Eight of these parts a year tie sloping tubes to the payload decks of a lunar lander. A tube of 14 mm outside diameter and 2 mm wall comes down toward the deck's rim, and its centre line meets the deck's top at the datum, only 23.4 degrees from level. The deck is 25 mm thick and can be drilled for M5 screws from below; its rim is 39 mm beyond the datum. Under 6 g at launch the tube pulls with about 2.2 kN, up and away from the rim. The tube must be removable.

At such a shallow angle a tube held near the datum would run into the deck. The block therefore reaches 78 mm back along the tube's line. There the 14.5 mm socket, 30 mm deep, keeps at least 12 mm of metal beneath it.

Most of the pull, 2.0 kN, runs along the deck and only 0.9 kN lifts. Two M5 screws from below stand in line with the tube, 10 and 28 mm behind the datum, under the solid nose. The socket ends 9 mm short of them, so threads and bore never meet. The threads are 11.5 mm deep.

The shape is one side view, 30 mm wide, so it mills easily from a 6061-T6 block. The outline, the foot's threads, the socket and the set screw's hole each need the tool from another direction, so a three-axis mill takes at least four set-ups. An M5 set screw from above passes through both walls of the tube and into the metal below. Its hole is blind, which keeps the foot whole.

The model, in FreeCAD:

```python
"""Deck block."""

import math
import FreeCAD as App
import Part
from FreeCAD import Vector

cos = lambda degrees: math.cos(math.radians(degrees))
tan = lambda degrees: math.tan(math.radians(degrees))
X = Vector(1, 0, 0)
Y = Vector(0, 1, 0)
Z = Vector(0, 0, 1)
SIDES = (1, -1)
PITCH = {3: 0.5, 4: 0.7, 5: 0.8, 6: 1, 8: 1.25, 10: 1.5, 12: 1.75, 14: 1.5, 16: 1, 30: 1.5}
SKIN_T = 1
PLATE_T = 25
PANEL_HALF = (PLATE_T + SKIN_T) / 2
DECK_TOP = 1260
STAY_SOCKET = 14.5
STAY_TOP = (632, 1622)
STAY_FOOT = (1024, 752)
DECK_BLOCK_W, DECK_BLOCK_REACH, DECK_BLOCK_GRIP, DECK_BLOCK_HALF, DECK_BLOCK_SCREWS = 30, 78, 30, 14, (-10, -28)


def at(point, way=Z):
    return App.Placement(Vector(*point), App.Rotation(Z, way))


def under(places):
    """The same holes, seen from the other face."""
    return [p * App.Placement(Vector(), App.Rotation(X, 180)) for p in places]


def stay_line(side):
    """The tube's centre line, from its upper end to the deck's top; z is up, and side picks one of two mirrored tubes."""
    return Vector(STAY_TOP[0], side * PANEL_HALF, STAY_TOP[1]), Vector(STAY_FOOT[0], side * STAY_FOOT[1], DECK_TOP)


STAY_RUN = stay_line(1)[1] - stay_line(1)[0]
STAY_TO_DECK = math.degrees(STAY_RUN.getAngle(Z)) - 90
DECK_BLOCK_HOLES = [at((x, 0, 0)) for x in DECK_BLOCK_SCREWS]
DECK_BLOCK_AXIS = App.Placement(Vector(), App.Rotation(Y, STAY_TO_DECK - 90))
DECK_BLOCK_LOCK = DECK_BLOCK_AXIS * at((DECK_BLOCK_HALF, 0, DECK_BLOCK_REACH - DECK_BLOCK_GRIP / 2), X)


def outline(points, y=0):
    points = [Vector(x, y, z) for x, z in points]
    return Part.Face(Part.makePolygon([*points, points[0]]))


def bore(part, places, points):
    tool = outline(points).revolve(Vector(), Z, 360)
    return part.cut([tool.transformed(p.toMatrix()) for p in places])


def drill(part, places, d, depth):
    """Drills into the part. A blind hole ends in the drill's point."""
    end = [(d / 2, -depth), (0, -depth - d / 2 / tan(59))]
    return bore(part, places, [(0, 1.5), (d / 2, 1.5), *end])


def tap(part, places, d, depth):
    """Taps the part. A blind thread has three pitches of drilled hole under it."""
    core, deep = tap_drill(d) / 2, depth + 3 * PITCH[d]
    end = [(d / 2, -depth), (core, -depth), (core, -deep), (0, -deep - core / tan(59))]
    return bore(part, places, [(0, 1.5), (d / 2, 1.5), *end])


def tap_drill(d):
    return round(d - PITCH[d] + 0.001, 1)


top, low = (DECK_BLOCK_AXIS.multVec(Vector(side * DECK_BLOCK_HALF, 0, DECK_BLOCK_REACH)) for side in SIDES)
profile = outline([(0, 0), (0, DECK_BLOCK_HALF / cos(STAY_TO_DECK)), (top.x, top.z), (low.x, low.z), (low.x + 4, 0)], -DECK_BLOCK_W / 2)
part = profile.extrude(Vector(0, DECK_BLOCK_W, 0))
part = drill(part, [DECK_BLOCK_AXIS * at((0, 0, DECK_BLOCK_REACH))], STAY_SOCKET, DECK_BLOCK_GRIP)
part = tap(part, under(DECK_BLOCK_HOLES), 5, 11.5)
part = tap(part, [DECK_BLOCK_LOCK], 5, 26.5)

result = part
Part.show(result)
```
